The upright side of a lift carriage carries the rollers that guide it in a mast column. From its lower rear corner, x forward and z up, two load rollers on 16 mm eccentric studs sit at x 39.5, z 38 and 308, and each presses with up to 1.1 kN fore or aft. Two side rollers of 18 mm diameter run on the column's inner face; each turns on an M6 screw that lies along x, at z 20 and 325. A welded cross beam meets the cheek at x 70 to 120, z 0 to 50. A belt clamp, 35 × 130 mm, must pass through at x 26 to 61, centred on z 145. Its front 20 mm are an anchor, which is welded to the cheek and hangs the carriage on the lift belt. The belt pulls with up to 1.95 kN, at x 39 and 47.5 mm outboard of the plate's middle. At the top of travel, at z 345, the mast's head has a 15 mm buffer hanging down at x 104. Behind x 72 the head is open from below. Inductive sensors watch the cheek near its rear edge. 600 a year.

I start from the side rollers: their screws go into the cheek's rear edge, and 12 mm plate leaves 3 mm of metal on each side of an M6 thread. It also leaves the 18 mm roller 3 mm proud of the plate, so that only the roller touches the column. S235 is what the inductive sensors see best, and it welds to the beam.

The plate is 120 × 345 mm. A window of 39 × 136 mm lets the belt clamp through. It leaves a front strip 59 mm wide, which could take the upper roller's load alone: 1.1 kN × 231 mm = 254 N m, or 36 MPa. The clamp's anchor is welded to this strip's rear edge. There the belt's 1.95 kN adds 93 N m across the plate (on 47.5 mm), or 65 MPa, 99 N m in its plane (on 51 mm), or 14 MPa, and 3 MPa of plain pull. Together that makes 118 MPa, half of the 235 MPa at which S235 yields.

Ahead of x 66 the top is cut down by 15 mm. That edge meets the buffer, while the rear part keeps the full height, and rises into the head's opening as the buffer gives. The outline is laser-cut. The roller holes are reamed and the threads tapped after welding, so that the rollers line up.

CAD program (build123d, mm):

```python
"""Carriage cheek. Its lower rear corner lies at x = -256, z = 0, and y = 0 is the middle of the plate."""

import math
from build123d import *

X = Vector(1, 0, 0)
Y = Vector(0, 1, 0)
CUT = Mode.SUBTRACT


def around(middle, size):
    return (middle - size / 2, middle + size / 2)


PITCH = {3: 0.5, 4: 0.7, 5: 0.8, 6: 1, 8: 1.25, 10: 1.5, 12: 1.75, 14: 2}
TAP_DRILL = {3: 2.5, 4: 3.3, 5: 4.2, 6: 5, 8: 6.8, 10: 8.5, 12: 10.2, 14: 12}
EDGE_BREAK = 0.3  # on cut edges that a hand meets: brushed on sheet, milled on plate
CHANNEL_X = (-247, -186)
BUFFER_H = 15
LIFT_X = -258
LIFT_PULLEY_D = 80.1
LIFT_BELT_T = 2.6
CHEEK_X, CHEEK_T, CHEEK_H = (-256, -136), 12, 345
CHEEK_LEDGE_X = -190  # ahead of it the cheek's top is cut down for the head buffer
ROLLER_Z = (38, 308)
SIDE_ROLLER_Z = (20, 325)
ECCENTRIC_D = 16
ROLLER_X = sum(CHANNEL_X) / 2
ANCHOR_Z, ANCHOR_L, ANCHOR_T, CLAMP_T = 145, 130, 20, 15  # the belt clamp's middle height and its length, then the thickness of its welded anchor and of its loose plate


def along(point, way, across=None):
    """The place whose z axis points that way."""
    return Location(Plane(origin=point, z_dir=way, x_dir=across))


def outline(points):
    """A face through corners (u, v) or (u, v, radius); "arc" before a point makes it the middle of an arc."""
    spots, legs = [p if p == "arc" else Vector(*p[:2]) for p in points], []
    for k, point in enumerate(points):
        if point == "arc":
            continue
        if points[k - 1] == "arc":
            legs.append(("via", spots[k]))
        elif len(point) > 2 and point[2]:
            back, on = (spots[k - 1] - spots[k]).normalized(), (spots[(k + 1) % len(spots)] - spots[k]).normalized()
            half = math.acos(back.dot(on)) / 2
            run, rise = point[2] / math.tan(half), point[2] / math.sin(half) - point[2]
            legs += [("to", spots[k] + back * run), ("via", spots[k] + (back + on).normalized() * rise), ("to", spots[k] + on * run)]
        else:
            legs.append(("to", spots[k]))
    edges, here, via = [], legs[0][1], None
    for kind, spot in legs[1:] + legs[:1]:
        if kind == "via":
            via = spot
        elif (spot - here).length > 1e-6:
            edges.append(Edge.make_three_point_arc(here, via, spot) if via is not None else Edge.make_line(here, spot))
            here, via = spot, None
    return Face(Wire(edges))


def oblong(u, v, r=0):
    return outline([(u[0], v[0], r), (u[1], v[0], r), (u[1], v[1], r), (u[0], v[1], r)])


def on_plane(plane, sketch, span, mode=Mode.ADD):
    extrude(plane.offset(span[0]) * sketch, amount=span[1] - span[0], dir=plane.z_dir, mode=mode)


def along_y(sketch, span, mode=Mode.ADD):
    """Extrudes a sketch in (x, z)."""
    on_plane(Plane.XZ, sketch, (-span[1], -span[0]), mode)


def bosses(points, way, d, length, mode=Mode.ADD):
    with Locations(*[along(p, way) for p in points]):
        Cylinder(d / 2, length, align=(Align.CENTER, Align.CENTER, Align.MIN), mode=mode)


def holes(points, way, d, depth):
    bosses(points, way, d, depth, CUT)


def blind_threads(points, way, d, depth):
    """Tapped holes, drilled three pitches deeper than their threads."""
    holes(points, way, d, depth)
    holes(points, way, TAP_DRILL[d], depth + 3 * PITCH[d])


def break_edges(sheet, t, size, where=lambda spot: True):
    """Breaks the cut edges on both sides of a sheet or plate t thick, but for its round holes; size 0 leaves them as cut.
    Where no program mills them, the flat blank is brushed"""
    def is_side(face):
        spot = face.closest_points(face.position_at(0.5, 0.5))[0]
        inward = face.normal_at(spot) * -t
        return sheet.is_inside(spot + inward * 0.9) and not sheet.is_inside(spot + inward * 1.1)
    if size:
        edges = [edge for face in sheet.faces() if is_side(face) for edge in face.edges()]
        chamfer([edge for edge in edges if edges.count(edge) == 1 and not edge.is_closed and where(edge.center())], size)


BELT_FRONT = LIFT_X + LIFT_PULLEY_D / 2 + LIFT_BELT_T
edge = EDGE_BREAK

span, (rear, front), ledge = around(0, CHEEK_T), CHEEK_X, CHEEK_H - BUFFER_H
with BuildPart() as cheek:
    along_y(outline([(rear, 0, 3), (front, 0, 3), (front, ledge, 3), (CHEEK_LEDGE_X, ledge, 3), (CHEEK_LEDGE_X, CHEEK_H, 3), (rear, CHEEK_H, 3)]), span)
    holes([(ROLLER_X, span[0], z) for z in ROLLER_Z], Y, ECCENTRIC_D, CHEEK_T)
    along_y(oblong((BELT_FRONT - CLAMP_T - 4, BELT_FRONT + ANCHOR_T), around(ANCHOR_Z, ANCHOR_L + 6), 3), span, CUT)
    blind_threads([(CHEEK_X[0], 0, z) for z in SIDE_ROLLER_Z], X, 6, 13)
    break_edges(cheek.part, CHEEK_T, edge)

result = cheek.part
```
